This part closes the rear of a battery cart's chassis and carries the controls that the user reaches from behind. Measure from the middle of its outer face at the box's underside, with x to the right as seen from outside.

The side sheets, 1.5 mm steel and 360 mm apart outside, stop 40 mm in from the outer face. The floor, also 1.5 mm, runs on to the wall's inner face, with its underside at 0 and corners of 28.5 mm radius. The cover's corners have a 30 mm radius, and its seal lands at 90.1 mm. Two tabs for cover screws are welded inside at x = ±126, with their undersides at 87.1 mm.

All devices sit in one row:

- isolator, 40 mm barrel, at x = 120; locating lug 4.5 wide, reaching 22.8 from its axis; nut 46 across flats
- two fuse holders, 12 mm, at x = ±60; lugs 1.4 wide, reaching 7.1
- gauge, 22 mm, at x = 0
- charge socket, 16 mm, at x = -120

The lugs point down. Expect hand torque on the isolator, and drips. Quantity: 300 a year.

Five panel devices and two rounded corners suit a single laser-cut strip of 1.5 mm DC01 with rolled ends. It wraps 40 mm round each side, so the welds to the side sheets fall on straight metal.

I put the row 56 mm up. The isolator's nut measures 46/cos 30 = 53 mm over its corners, so it reaches 82.6 mm and stays 4.5 mm below the cover tabs. Above the isolator's hole, 14 mm of sheet remains to the rim.

Each hole is 0.3 mm larger than its barrel. The isolator and the fuse holders get recesses below their holes for the lugs. Turning the knob or a fuse carrier then loads the sheet and not only the friction of the nut. The wall's outer edges are broken by 0.2 mm because hands reach them. The device holes stay sharp, since heads and nuts cover them.

CAD program (CadQuery, mm):

```python
"""Tail wall."""

import cadquery as cq

SIDES = (-1, 1)
EDGE_BREAK = 0.2  # sheet too large to tumble is brushed to this where a hand meets its cut edges
SHEET = 1.5
BOX_W, BOX_R, BOX_Z, COVER_Z = 360, 30, 206, 299
GASKET_GAP = 1.4
RIM_Z = COVER_Z - SHEET - GASKET_GAP
WALL_H = RIM_Z - BOX_Z
WALL_LEG = 40  # how far the wall wraps round each side, to the side sheets
BUTTON_D = 22
SWITCH_X, GAUGE_X, CHARGE_X, TAIL_CONTROL_Z, CHARGE_D = -120, 0, 120, 262, 16
SWITCH_D = 40
PANEL_FUSE_X = 60
PANEL_FUSE_D = 12
SWITCH_KEY = (4.8, 23)
PANEL_FUSE_KEY = (1.7, 7.3)


def cut_edges(wall):
    """The edges of a sheet piece along which the cut meets its two sides."""
    return wall.edges("<Z or >Z or >Y").filter(lambda e: abs(e.Length() - SHEET) > 0.001)


def keyed_hole(x, z, d, key):
    """The hole for a panel device, with its key recess toward -z."""
    width, reach = key
    hole = cq.Workplane("XZ").center(x, z).circle(d / 2 + 0.15).extrude(-SHEET)
    recess = cq.Workplane("XZ").center(x, z - reach / 2).rect(width, reach).extrude(-SHEET)
    return hole.union(recess)


def end_wall():
    """Its outer face lies on y = 0 and looks toward -y."""
    r = BOX_R - SHEET
    return (
        cq.Workplane("XY")
        .moveTo(-BOX_W / 2, WALL_LEG)
        .lineTo(-BOX_W / 2, BOX_R)
        .tangentArcPoint((BOX_R, -BOX_R))
        .lineTo(BOX_W / 2 - BOX_R, 0)
        .tangentArcPoint((BOX_R, BOX_R))
        .lineTo(BOX_W / 2, WALL_LEG)
        .lineTo(BOX_W / 2 - SHEET, WALL_LEG)
        .lineTo(BOX_W / 2 - SHEET, BOX_R)
        .tangentArcPoint((-r, -r))
        .lineTo(-BOX_W / 2 + BOX_R, SHEET)
        .tangentArcPoint((-r, r))
        .lineTo(-BOX_W / 2 + SHEET, WALL_LEG)
        .close()
        .extrude(WALL_H)
    )


z = TAIL_CONTROL_Z - BOX_Z
wall = cut_edges(end_wall()).chamfer(EDGE_BREAK)

# main switch and two fuses, keyed against turning; charge gauge and charge socket
for x, d, key in ((SWITCH_X, SWITCH_D, SWITCH_KEY), *[(s * PANEL_FUSE_X, PANEL_FUSE_D, PANEL_FUSE_KEY) for s in SIDES]):
    wall = wall.cut(keyed_hole(-x, z, d, key))
for x, d in ((GAUGE_X, BUTTON_D), (CHARGE_X, CHARGE_D)):
    wall = wall.cut(cq.Workplane("XZ").center(-x, z).circle(d / 2 + 0.15).extrude(-SHEET))

result = wall
```
